- The front half of the fixed race in a joint's output bearing, and the face that the arm's link bolts to. Heights z from the joint's rear face, angles from +x.
- Rollers: 48 of Ø3, on a Ø56.4 circle at z 50.2, axes at 45°.
- Rear half of the race: meets this one at z 50.2; its Ø68.5 pilot bore opens at z 51.4. Two M2 screws come from it at 90° and 270°, tips z 52.7.
- Inner ring: Ø56.4, turning at 41 rpm. Lip seal Ø59×1.6 from z 54.4.
- Clamping screws: sixteen M2.5×18, heads Ø4.5×2.5, Ø65 circle from 11.25°, tips z 38.7.
- Arm link: Ø70, face z 59.5, sixteen M2.5 bolts on the Ø65 circle from 0°.
- Loads: 32 N m tilt, 66 N m torque, 100 N sideways.
- Dusty rooms. 1,500 a year.

Rollers run directly on this piece, so it is 100Cr6, turned from tube and hardened at the race. The 45° race and the 68.49 mm spigot are ground in one holding, which keeps the two halves of the race in line. The outside is blackened.

The clamping screws' heads reach to 0.25 mm from the rim. A closed counterbore would leave no usable wall, so the pockets are 5.4 mm wide, 2.8 mm deep and open to the rim. The heads end 0.3 mm under the link's face.

The link's threads are 4.5 mm deep and lie midway between the pockets. The two M2 threads come up from below, under two of them. Those drillings meet, so the M2 screws need thread lock to keep dust out.

The bore is 57.1 mm and clears the inner ring by 0.35 mm a side; the lip seal in its groove closes that gap.

The part in build123d (millimetres):

```python
"""Upper outer ring."""

from math import cos, hypot, radians, sin, sqrt, tan
from build123d import *

BODY_D = 70
GROUND_SLIP = 0.01
SEAM_Z = 51.5
RING_Z = 59.5
PITCH = {2: 0.4, 2.5: 0.45, 3: 0.5}
HOLE_BREAK = 0.15
INNER_D, OUTER_BORE_D = 56.4, 57.1
RING_PCD = 65
RING_SCREWS = 16
RING_HOLE_D = 2.7
RING_POCKET_W, RING_POCKET_DEPTH, RING_POCKET_R, RING_EDGE = 5.4, 2.8, 0.7, 0.2
MOUNT_THREAD, MOUNT_DRILL = 4.5, 5.6  # depth of the M2.5 mounting holes
RACE_Z = 50.2
RING_PILOT_D = 68.5
RACE_THREAD = 3.1
RACE_DRILL = 3.8
ROLLER_D = 3
ROLLER_PCD = 56.4
RACE_PLAY = 0.01  # rollers are chosen by grade to take this up and leave a light preload
RACE_HALF = (ROLLER_D + RACE_PLAY) / sqrt(2)  # half the diagonal of the square raceway
OUTPUT_SEAL_D, OUTPUT_SEAL_Z, OUTPUT_SEAL_W = 59, 54.4, 1.6
RING_STEP = 360 / RING_SCREWS
MOUNT_ANGLES = [k * RING_STEP for k in range(RING_SCREWS)]
RING_SCREW_ANGLES = [a + RING_STEP / 2 for a in MOUNT_ANGLES]
RACE_SCREW_ANGLES = [90, 270]  # each under a mounting hole
UP = (Align.CENTER, Align.CENTER, Align.MIN)


def on_circle(pcd, angles, z=0):
    return [(pcd / 2 * cos(radians(a)), pcd / 2 * sin(radians(a)), z) for a in angles]


def broken(corners):
    """An outline (r, z, radius of the arc that ends there) from corners (diameter, z) or (diameter, z, break).
    A positive break is a chamfer; a negative one rounds a square corner, with a positive radius where the outline turns left."""
    points, outline = [Vector(c[0] / 2, c[1]) for c in corners], []
    for k, (corner, at) in enumerate(zip(corners, points)):
        size = corner[2] if len(corner) > 2 else 0
        back, ahead = (points[k - 1] - at).normalized(), (points[(k + 1) % len(points)] - at).normalized()
        start, end = at + back * abs(size), at + ahead * abs(size)
        outline.append((start.X, start.Y, 0))
        if size:
            outline.append((end.X, end.Y, min(size, 0) * (1 if back.cross(ahead).Z > 0 else -1)))
    return outline


def half_section(corners):
    """The half section of a turned piece, ready to revolve about z."""
    outline = broken(corners)
    with BuildSketch(Plane.XZ) as sketch:
        with BuildLine():
            for start, end in zip(outline, outline[1:] + outline[:1]):
                RadiusArc(start[:2], end[:2], -end[2]) if end[2] else Line(start[:2], end[:2])
        make_face()
    return sketch.sketch


def ring_section(inner_d, outer_d, z, width, edge=None):
    corners = [(inner_d, z), (outer_d, z), (outer_d, z + width), (inner_d, z + width)]
    return half_section([(*c, edge) if edge else c for c in corners])


def blind_hole(d, depth, core_d=None, drill_depth=None):
    """A hole down from z = 0 that ends in a 118 degree drill point; below a thread or a reamed length it has the drill's size."""
    core_d, drill_depth = core_d or d, drill_depth or depth
    step = [(d, -depth), (core_d, -depth)] if core_d < d else []
    point = core_d / 2 / tan(radians(59))
    with BuildPart() as hole:
        revolve(half_section([(0, 0), (d, 0), *step, (core_d, -drill_depth), (0, -drill_depth - point)]), Axis.Z)
    return hole.part


def tapped_hole(size, depth, drill_depth):
    return blind_hole(size, depth, size - PITCH[size], drill_depth)


def countersink(mouth_d):
    """The 90 degree mouth of a hole that goes down from z = 0."""
    with BuildPart() as cone:
        revolve(half_section([(0, -mouth_d / 2), (mouth_d + 1, 0.5), (0, 0.5)]), Axis.Z)
    return cone.part


def pocketed_rim(d, pcd, angles, width, mouth_r):
    """A disc with screw pockets that open to its rim through rounded mouths."""
    with BuildSketch() as sketch:
        Circle(d / 2)
        with PolarLocations(pcd / 2, len(angles), angles[0]):
            Circle(width / 2, mode=Mode.SUBTRACT)
            Rectangle(width, width, align=(Align.MIN, Align.CENTER), mode=Mode.SUBTRACT)
        seam = Vector(d / 2, 0)
        fillet([v for v in sketch.vertices() if hypot(v.X, v.Y) > d / 2 - 0.01 and (Vector(v) - seam).length > 0.01], mouth_r)
    return sketch.sketch


def cut_screw_pockets(part, rim, d, top, depth, edge):
    """Sinks the pockets of a rim into the top of a turned part, and chamfers the edge that results."""
    with BuildPart() as crown:
        extrude(Pos(Z=top - depth) * rim, depth, dir=(0, 0, 1))
        chamfer(crown.edges().group_by(Axis.Z)[-1], edge)
    with BuildPart() as waste:
        with Locations((0, 0, top - depth)):
            Cylinder(d / 2 + 1, depth + 1, align=UP)
        add(crown.part, mode=Mode.SUBTRACT)
    return part - waste.part


OUTER_APEX_D = ROLLER_PCD + 2 * RACE_HALF
OUTER_FLANK = (OUTER_APEX_D - OUTER_BORE_D) / 2
RING_SPIGOT_D = RING_PILOT_D - GROUND_SLIP
UPPER_RING_SECTION = [
    (OUTER_APEX_D, RACE_Z), (RING_SPIGOT_D, RACE_Z, HOLE_BREAK), (RING_SPIGOT_D, SEAM_Z), (BODY_D, SEAM_Z, RING_EDGE), (BODY_D, RING_Z),
    (OUTER_BORE_D, RING_Z, RING_EDGE), (OUTER_BORE_D, RACE_Z + OUTER_FLANK),
]

with BuildPart() as blank:
    revolve(half_section(UPPER_RING_SECTION), Axis.Z)
    revolve(ring_section(INNER_D, OUTPUT_SEAL_D, OUTPUT_SEAL_Z, OUTPUT_SEAL_W), Axis.Z, mode=Mode.SUBTRACT)
rim = pocketed_rim(BODY_D, RING_PCD, RING_SCREW_ANGLES, RING_POCKET_W, RING_POCKET_R)
with BuildPart() as ring:
    add(cut_screw_pockets(blank.part, rim, BODY_D, RING_Z, RING_POCKET_DEPTH, RING_EDGE))
    with Locations(on_circle(RING_PCD, RING_SCREW_ANGLES, RING_Z)):
        Hole(RING_HOLE_D / 2)
    with Locations(on_circle(RING_PCD, MOUNT_ANGLES, RING_Z)):
        add(tapped_hole(2.5, MOUNT_THREAD, MOUNT_DRILL), mode=Mode.SUBTRACT)
        add(countersink(2.5 + 2 * HOLE_BREAK), mode=Mode.SUBTRACT)
    with Locations(on_circle(RING_PCD, RACE_SCREW_ANGLES, RACE_Z)):
        add(tapped_hole(2, RACE_THREAD, RACE_DRILL), rotation=(180, 0, 0), mode=Mode.SUBTRACT)

result = ring.part
```
